One long side of a tethered pipe-spraying crawler, two per machine, 40 a year. Wet work, washed with solvent; covers come off often. Millimetres from the midpoint between the axles, x forward, y up:
- Axle cups Ø50: (±285.2, 0), 250 N per wheel, chain pull 1,650 N.
- Chain case: M5 at x 0/±120/±240/±355, y ±43; 5 mm dowels (±180, −43). Tensioner pins, 5 mm: (±15, −15.5). Oil screw M5: (252.2, 0).
- Cross walls: M5 screws at x −355/−240.2/−77, y ±22, and x 72, y −42/−24; 4 mm dowels (−355/−77, 0), (−240.2, ±10).
- Gear cover dowel, 4 mm: (−324.2, 0).
- Lid ledge, y 40.75: M4 at x −320/−200/−105; 4 mm dowels x −295/−165.
- Lift pivots M8: (133/339, −12).
- Mast posts M6: x −331/−276, y 63/77.
- Hose plates and spares, M6, y 69: x 52/19/−14/−47/−80/−113/−146/−212.
- Floor and tray, M4 from below: x −340/−270/−205/−145/−92/−40/90/210/325.
- Chain oil stays out of the housing.

Wet, solvent-washed work points to 304 stainless. Its threads outlast those in aluminium, but stainless screws can gall and seize in them, so the screws that are undone often go in with anti-seize paste. The outline is cut by laser; bores, pockets and holes follow on the mill, and the edge threads in a jig.

The plate is 8 mm thick. That gives the M8 pivots a full diameter of thread, and leaves 2.35 mm of metal on each side of the M4 drillings in the lower edge. All holes in the face go right through, so one part serves right and left.

The body is 108 high. A rail rises to y = 85 only between x −343 and 62, where posts and hose plates need it.

Three pockets between the cross walls take out about 0.5 kg. They are 5 deep and leave a closed 3 mm web, so chain oil cannot pass. The lower front corner has an 8 mm chamfer.

CAD program (FreeCAD, mm):

```python
"""Side plate."""

import FreeCAD as App
import Part
from FreeCAD import Vector

TYRE_R = 100
CHAIN_PITCH = 9.525
CHAIN_RUN = 60
CHAIN_SLACK = 1.1  # off the centres, for the tensioner to take up
AXLE_X = (CHAIN_RUN * CHAIN_PITCH - CHAIN_SLACK) / 2
HALF_L, HALF_H, NOSE_CHAMFER = 366, 54, 8  # side plates and cases, about the axle line
PLATE_T = 8
CASE_ROW = 43
CASE_SCREWS = [(x, s * CASE_ROW) for x in (-355, -240, -120, 0, 120, 240, 355) for s in (-1, 1)]
CASE_DOWELS = [(x, -CASE_ROW) for x in (-180, 180)]
RAIL_X, RAIL_TOP, RAIL_ROW = (-343, 62), 85, 69  # heights from the axle line
RAIL_HOLES = [52 - 33 * k for k in (0, 1, 2, 3, 4, 5, 6, 8)]
BULKHEAD_T, BULKHEAD_ROW = 10, 22
HULL_DOWEL = (4, 14)
OIL_HOLE = (AXLE_X - 33, 0)  # behind each front sprocket, shut by a screw
REAR_WALL_X, MID_X, FRONT_X, FRONT_T = -360, -82, 62, 20  # rear faces
FRONT_ROWS = (-42, -24)
LID_Y = 47
GASKET_GAP = 1.25
SEAT_Y = LID_Y - GASKET_GAP
PLATE_POCKETS, POCKET_H, POCKET_R, PLATE_WEB = [(-222, -90), (-66, -34), (34, 58)], 70, 8, 3  # take weight out between the bulkheads
LEDGE, LEDGE_SCREWS, LEDGE_DOWELS = 10, (-320, -200, -105), (-295, -165)
FLOOR_SIDE_SCREWS = (-340, -270, -205, -145, -92)
TRAY_SIDE_SCREWS = (-40, 90, 210, 325)
CUP_D = 50
GUIDE_PINS = [(-15, -15.5), (15, -15.5)]
MOTOR_FACE = 56
MOTOR_BULKHEAD_T = 22
MOTOR_DOWELS = (-10, 10)
MOTOR_X = -AXLE_X + MOTOR_FACE
GEAR_LUG = (-39, 10, 8)
PIVOT_X, PIVOT_Z, PIVOT_PITCH = 133, 88, 206
POSTS = (-331, -276)
POST_ROWS = (63, 77)
PITCH = {3: 0.5, 4: 0.7, 5: 0.8, 6: 1, 8: 1.25, 10: 1.5}
CLEAR = {3: 3.4, 4: 4.5, 5: 5.5, 6: 6.6, 8: 9}
PRESS = 0.02  # seats of dowels and bearing rings are so much under size
Y = Vector(0, 1, 0)
Z = Vector(0, 0, 1)


def outline(points, z=0):
    """A polygon with square corners. A third number at a corner chamfers it, or rounds it if negative."""
    corners = [Vector(p[0], p[1], z) for p in points]
    sizes = [p[2] if len(p) > 2 else 0 for p in points]
    n = len(points)
    starts, ends, edges = [], [], []
    for i, (corner, size) in enumerate(zip(corners, sizes)):
        back = (corners[i - 1] - corner).normalize()
        ahead = (corners[(i + 1) % n] - corner).normalize()
        starts.append(corner + back * abs(size))
        ends.append(corner + ahead * abs(size))
    for i, size in enumerate(sizes):
        if size > 0:
            edges.append(Part.LineSegment(starts[i], ends[i]).toShape())
        elif size < 0:
            centre = starts[i] + ends[i] - corners[i]
            middle = centre + (corners[i] - centre).normalize() * -size
            edges.append(Part.Arc(starts[i], middle, ends[i]).toShape())
        edges.append(Part.LineSegment(ends[i], starts[(i + 1) % n]).toShape())
    return Part.Face(Part.Wire(edges))


def holes(points, d):
    """Cutters for holes through the plate."""
    return [Part.makeCylinder(d / 2, PLATE_T, Vector(x, y, 0), Z) for x, y in points]


def tapped(points, way, size, depth):
    """Cutters for blind tapped holes: the thread, the drill beyond it and the drill's point."""
    cutters = []
    r = (size - PITCH[size]) / 2
    deep = depth + 1.6 * PITCH[size]
    for p in points:
        at = Vector(*p)
        cutters += [
            Part.makeCylinder(size / 2, depth, at, way),
            Part.makeCylinder(r, deep, at, way),
            Part.makeCone(r, 0, 0.6 * r, at + way * deep, way),
        ]
    return cutters


SIDES = (-1, 1)
AXLES = [(-AXLE_X, 0), (AXLE_X, 0)]
LOWER_PIVOTS = [(PIVOT_X + k * PIVOT_PITCH, PIVOT_Z - TYRE_R) for k in (0, 1)]
END_WALLS, MOTOR_WALL = (REAR_WALL_X + BULKHEAD_T / 2, MID_X + BULKHEAD_T / 2), MOTOR_X - MOTOR_BULKHEAD_T / 2
BULKHEAD_SCREWS = [(x, s * BULKHEAD_ROW) for x in (*END_WALLS, MOTOR_WALL) for s in SIDES] + [(FRONT_X + FRONT_T / 2, y) for y in FRONT_ROWS]
LEDGE_Y = SEAT_Y - LEDGE / 2
HULL_DOWELS = [(x, 0) for x in END_WALLS] + [(MOTOR_WALL, y) for y in MOTOR_DOWELS] + [(x, LEDGE_Y) for x in LEDGE_DOWELS] + [(GEAR_LUG[0] - AXLE_X, 0)]
POST_FEET = [(x, y) for x in POSTS for y in POST_ROWS]
RAIL_SCREWS = [(x, RAIL_ROW) for x in RAIL_HOLES]
SIDE_PLATE_OUTLINE = [(-HALF_L, -HALF_H), (HALF_L, -HALF_H, NOSE_CHAMFER), (HALF_L, HALF_H, -2), (RAIL_X[1], HALF_H), (RAIL_X[1], RAIL_TOP, -2), (RAIL_X[0], RAIL_TOP, -2), (RAIL_X[0], HALF_H), (-HALF_L, HALF_H, -2)]
SIDE_PLATE_HOLES = (
    holes(CASE_SCREWS + [OIL_HOLE], 5)
    + holes([(x, LEDGE_Y) for x in LEDGE_SCREWS], 4)
    + holes(RAIL_SCREWS + POST_FEET, 6)
    + holes(LOWER_PIVOTS, 8)
    + holes(BULKHEAD_SCREWS, CLEAR[5])
    + holes(CASE_DOWELS + GUIDE_PINS, 5 - PRESS)
    + holes(HULL_DOWELS, HULL_DOWEL[0] - PRESS)
    + tapped([(x, -HALF_H, PLATE_T / 2) for x in FLOOR_SIDE_SCREWS + TRAY_SIDE_SCREWS], Y, 4, 9.5))


def plate_pocket(x0, x1):
    h = POCKET_H / 2
    corners = [(x0, -h, -POCKET_R), (x1, -h, -POCKET_R), (x1, h, -POCKET_R), (x0, h, -POCKET_R)]
    return outline(corners, PLATE_WEB)


plate = outline(SIDE_PLATE_OUTLINE).extrude(Z * PLATE_T)
plate = plate.cut(holes(AXLES, CUP_D))
plate = plate.cut([plate_pocket(*ends).extrude(Z * PLATE_T) for ends in PLATE_POCKETS])
plate = plate.cut(SIDE_PLATE_HOLES)

result = plate.removeSplitter()
Part.show(result)
```
